The spray tank of a drone hangs between four legs, and at each leg one of these parts has to carry a corner of it. The leg is a 20 mm laminate tube that leans 15° outward, and the part is slid up it from the lower end. From the leg's axis at the part's mid-height, the tank's vertical M4 bolt stands 28.65 mm inboard. It comes up from below and draws a 12 mm metal sleeve against the part's level underside, 4 mm below mid-height. The leg has a 3.1 mm hole on one side at mid-height, facing fore or aft, to set height and angle. In the sharpest pull-up the corner weighs 47 N. It is wetted by pesticide; 1,200 a year.

The bracket must grip a slanted tube and still offer the tank a level face. I mill a flat 6061-T6 plate, 8 mm thick, and bore the 20.1 mm leg seat through it at 15°. That is simpler than a bracket built square to the leg with a slanted foot.

The ring round the leg is 30 mm in diameter. Opposite the tank, a lug with a 2 mm slit takes an M3 pinch screw, which carries the load by friction without a large hole in the leg. A tapped M3 hole in the ring's side takes the locating screw.

A 14 mm wide arm reaches to the bolt. Even with the full lever, 47 N x 28.65 mm on a 149 mm³ section is 9 MPa. The thickness comes from the thread instead: 8 mm gives the M4 bolt two diameters. The seat's upper mouth is chamfered, so that the bracket starts easily when it is slid up the tube. Anodising protects it.

CAD program (FreeCAD, mm):

```python
"""Tank bracket. A screw that enters the leg sets its height and angle, and the pinch screw carries the load."""

import math
import FreeCAD as App
import Part
from FreeCAD import Vector

FRAME_Z = 410
LEG_D = 20
SEAT_PLAY = 0.1
CLEAR_M3 = 3.4
LEAD_IN = 0.5
LUG_W = 11
SLIT = 2
CLAMP_H = 19
PLATE_T = 2
PLATE_Z = FRAME_Z - CLAMP_H - PLATE_T
SPLAY = 15
LEG_TOP_X = 116
BRACKET_Z, BRACKET_T, BRACKET_D, BRACKET_ARM_W, BRACKET_LUG, BRACKET_LUG_W, BRACKET_PINCH = 297, 8, 30, 14, 22, 12, 18
BRACKET_X = LEG_TOP_X + (PLATE_Z - BRACKET_Z) * math.tan(math.radians(SPLAY))
TANK_EAR_X = 112


def corners_at(shape, test):
    return [e for e in shape.Edges
            if e.BoundBox.ZLength > BRACKET_T / 2 and test(e.CenterOfMass.x, e.CenterOfMass.y)]


def bracket_body():
    bottom = -BRACKET_T / 2
    arm = BRACKET_X - TANK_EAR_X
    body = Part.makeCylinder(BRACKET_D / 2, BRACKET_T, Vector(0, 0, bottom))
    body = body.multiFuse([
        Part.makeBox(arm, BRACKET_ARM_W, BRACKET_T, Vector(-arm, -BRACKET_ARM_W / 2, bottom)),
        Part.makeCylinder(BRACKET_ARM_W / 2, BRACKET_T, Vector(-arm, 0, bottom)),
        Part.makeBox(BRACKET_LUG, BRACKET_LUG_W, BRACKET_T, Vector(0, -BRACKET_LUG_W / 2, bottom)),
    ]).removeSplitter()
    return body.makeFillet(2.2, corners_at(body, lambda x, y: abs(y) > 1 and abs(math.hypot(x, y) - BRACKET_D / 2) < 0.01))


def bracket_mouth(grow):
    """The slanted leg seat where it meets the top face."""
    r, splay = (LEG_D + SEAT_PLAY) / 2, math.radians(SPLAY)
    center = Vector(-BRACKET_T / 2 * math.tan(splay), 0, BRACKET_T / 2 - LEAD_IN + grow)
    return Part.Wire(Part.Ellipse(center, r / math.cos(splay) + grow, r + grow).toShape())


part = bracket_body()
leg_axis = Vector(-math.sin(math.radians(SPLAY)), 0, math.cos(math.radians(SPLAY)))
part = part.cut(Part.makeCylinder((LEG_D + SEAT_PLAY) / 2, 4 * BRACKET_T, leg_axis * (-2 * BRACKET_T), leg_axis))
part = part.cut(Part.makeBox(BRACKET_LUG, SLIT, BRACKET_T, Vector(0, -SLIT / 2, -BRACKET_T / 2)))
part = part.cut(Part.makeLoft([bracket_mouth(grow) for grow in (LEAD_IN, -LEAD_IN)], True))
part = part.cut(Part.makeCylinder(1.5, BRACKET_D, Vector(0, 0, 0), Vector(0, -1, 0)))
part = part.cut(Part.makeCylinder(2, 2 * BRACKET_T, Vector(TANK_EAR_X - BRACKET_X, 0, -BRACKET_T)))
pinch = Vector(BRACKET_PINCH, 0, 0)
part = part.cut(Part.makeCylinder(CLEAR_M3 / 2, LUG_W, pinch, Vector(0, -1, 0)))
part = part.cut(Part.makeCylinder(1.5, LUG_W, pinch, Vector(0, 1, 0)))

result = part.removeSplitter()
Part.show(result)
```
